The end gate of a cargo bed folds outward by 90 degrees, and this bracket, at its right end seen from outside, carries the lock and props the lowered gate. Datum is the hinge axis at the gate's middle, with the gate upright. The gate's outer face is 10 mm out and starts 78 mm up. Three M8 bolts pass through it: 254 mm to the side at heights of 128 and 94 mm, and 224 mm at 94. A fixed plate, 285 to 293 mm to the side, has 8.3 mm locking holes 48 mm from the axis; the one for upright is straight out from it. A plunger with an M16 × 1.5 thread, in line with it, must ride on the gate. Lowered, the gate rests on a 13 mm screw head, centred 278 mm to the side and 56 mm below the axis, whose face is 20 mm inboard of it. The gate's 100 N m is shared by two such brackets. Outdoors; 60 a year.

The lock needs a face square to the hinge axis, and the bolts need one flat on the gate. One sheet with a single 90 degree fold gives both. It is 5 mm 5052-H32, laser cut.

The bolted flange starts at the gate's lower edge and tapers upward past the top bolt. The web stands with its outer face 283 mm to the side, which leaves 2 mm to the locking plate. It reaches 67 mm out from the axis, so the 16 mm plunger hole, 48 mm out, has metal all round. The sheet is too thin for a good M16 thread by itself; a boss is welded behind the hole and both are tapped in line.

Below the flange, the web runs on to 20 mm under the axis. When the gate swings down, that lower edge turns to face the wall and lands on the screw head. Each bracket takes 50 N m / 0.056 m = 0.9 kN there, so no separate stop is needed.

CAD program (CadQuery, mm):

```python
"""Mirrored gate gusset. The hinge axis lies along x at y = 954, z = 862, with the gate's middle at x = 0.
y points outward and z up; this bracket is on the -x side."""

import math
import cadquery as cq

CLEAR = {3: 3.4, 4: 4.5, 5: 5.5, 6: 6.6, 8: 9, 10: 11, 12: 13.5, 16: 17.5}  # ISO 273 clearance holes
BEND_R = 1.5  # inside bend radius, in thicknesses
WALL_Y = 918
PANE_T = 4
BEZEL_T = 4
GATE_Y = 954
GATE_Z = 862
GATE_T = 6
GATE_BACK = GATE_Y + 4
GATE_FACE = GATE_BACK + GATE_T
GATE_BOTTOM = 940
GUSSET_X = 283
GUSSET_T = 5
INDEX_R = 48
GATE_BOLTS = [(254, 990), (254, 956), (224, 956)]
GATE_STOP_H = 8


def corner(x, y, z):
    """Selects the edge whose middle is at this point."""
    return cq.selectors.NearestToPointSelector((x, y, z))


def make_mirrored_gate_gusset():
    inner = BEND_R * GUSSET_T
    outer = inner + GUSSET_T
    root, top = outer - GUSSET_X, 1012
    bend_y = GATE_FACE + outer

    # flange against the gate
    mid_y = GATE_FACE + GUSSET_T / 2
    flange = (
        cq.Workplane("XZ", origin=(0, GATE_FACE, 0))
        .polyline([(root, GATE_BOTTOM), (-200, GATE_BOTTOM), (root + 24, top), (root, top)])
        .close()
        .pushPoints([(-x, z) for x, z in GATE_BOLTS])
        .circle(CLEAR[8] / 2)
        .extrude(-GUSSET_T)
        .edges(corner(-200, mid_y, GATE_BOTTOM))
        .fillet(4)
        .edges(corner(root + 24, mid_y, top))
        .fillet(6)
    )

    # brake bend
    c = math.cos(math.radians(45))
    bend = (
        cq.Workplane("XY", origin=(root, bend_y, GATE_BOTTOM))
        .moveTo(0, -outer)
        .threePointArc((-outer * c, -outer * c), (-outer, 0))
        .lineTo(-inner, 0)
        .threePointArc((-inner * c, -inner * c), (0, -inner))
        .close()
        .extrude(top - GATE_BOTTOM)
    )

    # web that carries the hinge
    heel, far = GATE_Z - (GATE_Y - WALL_Y - PANE_T - BEZEL_T - GATE_STOP_H), GATE_Y + INDEX_R + 19
    mid_x = -GUSSET_X + GUSSET_T / 2
    web = (
        cq.Workplane("YZ", origin=(-GUSSET_X, 0, 0))
        .polyline([(bend_y, heel), (bend_y, top), (bend_y + 8, top), (far, GATE_Z + 22), (far, heel)])
        .close()
        .pushPoints([(GATE_Y + INDEX_R, GATE_Z)])
        .circle(16 / 2)
        .extrude(GUSSET_T)
        .edges(corner(mid_x, far, GATE_Z + 22))
        .fillet(10)
        .edges(corner(mid_x, far, heel))
        .fillet(8)
    )
    return flange.union(bend).union(web)


result = make_mirrored_gate_gusset()
```
